A drone's side-looking LiDAR must sit square to the side on a nose whose cheek is slanted, and needs a mount that closes the gap. Take the centre of the sensor's back face as datum. The sensor is 56 mm across, with two M3 threads 18 mm above and below the datum and its lead 3 mm ahead. The cheek, 2.5 mm ASA, lies 29 mm inboard of the datum. It recedes toward the front at 43° to the sensor's face and leans back 7.5°. The lead enters it through a 14 mm hole 20 mm inboard and 10 mm behind the datum. The sensor weighs 150 g. Sun, rain and pesticide reach the mount; 30,000 a year.

The mount is a wedge-shaped box: its outer face is square to the sensor, and its open back is cut to the plane of the cheek. It is about 60 mm deep at the front edge and runs out to almost nothing at the rear. The box starts 64 mm behind its face, because at the upper front corner the cheek lies 63.1 mm behind it. If it started at 62 mm, the rim's outer edge would stand up to 0.8 mm off the cheek over the top 12 mm of the front edge, and the weld would be narrower there.

I mould it in ASA, which stands sunlight. The nose is ASA too, so the rim can be welded to it all round, and the mount needs no screws through the cheek. The mould parts on that same slanted plane, so the welding rim lies in the parting.

The face is about 59 × 61 mm, just enough for the 56 mm sensor. Walls are about 2.5 mm with 1.5° of draft. Two 3.4 mm holes let the sensor's screws in from behind, before the box is welded on. A 16 mm hole, 3 mm ahead of the middle, passes the lead into the hollow and on to the hole in the cheek.

The model, in FreeCAD:

```python
"""LiDAR housing, in the drone's frame: the nose points to -y, z is up, and the sensor looks to -x.

The brief's datum is the origin of LIDAR, at (-170, -366, 706).
"""

import math
import FreeCAD as App
import Part
from FreeCAD import Vector

SIDES = (1, -1)
NOSE_WALL = 2.5
RIDGE, CHEEK_NORMAL = Vector(-47, -462, 724), Vector(-0.72, -0.68, 0.13)
LOOK = Vector(-1, 0, 0)
LIDAR = App.Placement(Vector(-170, -366, 706),
                      App.Rotation(Vector(0, 1, 0), Vector(0, 0, -1), LOOK, "ZXY"))


def outline(w, h, r, z):
    """A closed rectangle with rounded corners, centred on the z axis."""
    corners = []
    for i, j, start in ((1, -1, -90), (1, 1, 0), (-1, 1, 90), (-1, -1, 180)):
        centre = Vector(i * (w / 2 - r), j * (h / 2 - r), z)
        angles = [math.radians(start + turn) for turn in (0, 45, 90)]
        corners.append([centre + Vector(r * math.cos(a), r * math.sin(a), 0) for a in angles])
    edges = []
    for corner, following in zip(corners, corners[1:] + corners[:1]):
        edges.append(Part.Arc(*corner).toShape())
        edges.append(Part.LineSegment(corner[-1], following[0]).toShape())
    return Part.Wire(edges)


def prism(w, h, r, z0, z1, draft):
    """A rounded block from z0 to z1; it narrows toward z1 by the draft."""
    by = (z1 - z0) * math.tan(math.radians(draft))
    return Part.makeLoft([outline(w, h, r, z0), outline(w - 2 * by, h - 2 * by, r - by, z1)], True, True)


def recess(d, x, y):
    """A round hole through the front wall, at (x, y) in the sensor's frame."""
    return Part.makeCylinder(d / 2, NOSE_WALL, LIDAR.multVec(Vector(x, y, -NOSE_WALL)), LOOK)


housing = prism(62, 64, 6, -64, 0, 1.5)  # starts beyond the cheek, which is 63.1 deep at the upper front corner
housing = housing.cut(prism(57, 59, 4, -64, -NOSE_WALL, 1.5))
housing = housing.transformed(LIDAR.toMatrix())

# The nose behind its cheek
housing = housing.cut(Part.makeCylinder(300, 300, RIDGE, CHEEK_NORMAL * -1))

housing = housing.cut(recess(16, -3, 0))
for j in SIDES:
    housing = housing.cut(recess(3.4, 0, j * 18))

result = housing.removeSplitter()
Part.show(result)
```
